When a drone's boom is screwed up against the wing, a power plug on the boom meets a socket in the wing blind. The plug needs a firm seat on the boom's carbon tube, which is 25 mm in diameter and must not be drilled here.

From the tube's axis, the plug's mating face has to be 28.5 mm up and level. The plug's body is 48 mm long, along the tube, 16 wide, and reaches 12 mm down from that face. Two ears, 10 mm long, stand out to 16 mm either side of the middle. Their undersides are 21.5 mm above the axis, and each has a hole for a 2.9 × 9.5 mm tapping screw, 12 mm from the middle. The ears are 3.5 mm thick. Allow 50 N for plugging and unplugging. Each aircraft has two booms, so we need 300 a year.

The tube may not be drilled, so the saddle is bonded on. Its underside is a hollow of 25.2 mm diameter that fits the tube, 32 mm long and 16 wide. That gives about 550 mm² of glue, so an unplugging pull of 50 N is less than 0.1 N/mm². Until the glue has set, the saddle can still turn and slide on the round tube, so a jig that is screwed to the boom's own fixing points for the wing must hold it level and in its place.

The plug hangs by its ears. Two arms rise beside its body to 21.5 mm above the axis, which sets the mating face at its height. They are 7.5 mm deep, because a 9.5 mm screw goes 6 mm in after passing the ear. The pilot holes are 2.3 mm.

Between the arms the plug's body has 0.2 mm of play on each side and underneath, so the ears alone decide its level. Under the body, 3.7 mm of material remains above the tube. The piece is small, with a round seat below and a square one above, so I sinter it in PA12.

CAD program (CadQuery, mm):

```python
"""Plug saddle. Sits on the boom tube and carries the boom's plug by its ears."""

import cadquery as cq

SLIP = 0.2  # play in slots and sockets
BOOM_Y = 562
SIDES = {1: "left", -1: "right"}


def rounded(length, width, radius, z0, z1):
    """A block with round upright corners, from z0 to z1."""
    return (
        cq.Workplane("XY", origin=(0, 0, z0))
        .rect(length, width)
        .extrude(z1 - z0)
        .edges("|Z")
        .fillet(radius)
    )


DUCT_X = -48
BOOM_PLUG = (48, 16, 12, 12)
EAR = (10, 4)
EAR_Z = (3.5, 7)
EAR_PILOT = 2.3
BOOM_PLUG_AT = (DUCT_X, BOOM_Y, 28.5)


def plug_screws(size):
    return [(0, side * size[3]) for side in SIDES]


def plug_body(size, z0, z1, play=0.0):
    return rounded(size[0] + 2 * play, size[1] + 2 * play, 3 + play, z0, z1)


def plug_ears(size, z0, z1, play=0.0):
    return rounded(EAR[0] + 2 * play, 2 * (size[3] + EAR[1] + play), 3 + play, z0, z1)


BOOM_TUBE = (25, 23)

ears, floor = BOOM_PLUG_AT[2] - EAR_Z[1], BOOM_PLUG_AT[2] - BOOM_PLUG[2] - SLIP

tube = cq.Workplane("YZ").circle((BOOM_TUBE[0] + SLIP) / 2).extrude(BOOM_PLUG[0] / 2, both=True)
pilots = cq.Workplane("XY").pushPoints(plug_screws(BOOM_PLUG)).circle(EAR_PILOT / 2).extrude(ears)

saddle = (
    rounded(BOOM_PLUG[0] - 16, BOOM_PLUG[1], 3, 8, floor)
    .union(plug_ears(BOOM_PLUG, floor - 2.3, ears))
    .cut(plug_body(BOOM_PLUG, floor, ears, SLIP))
    .cut(tube)
    .cut(pilots)
)

result = saddle
```
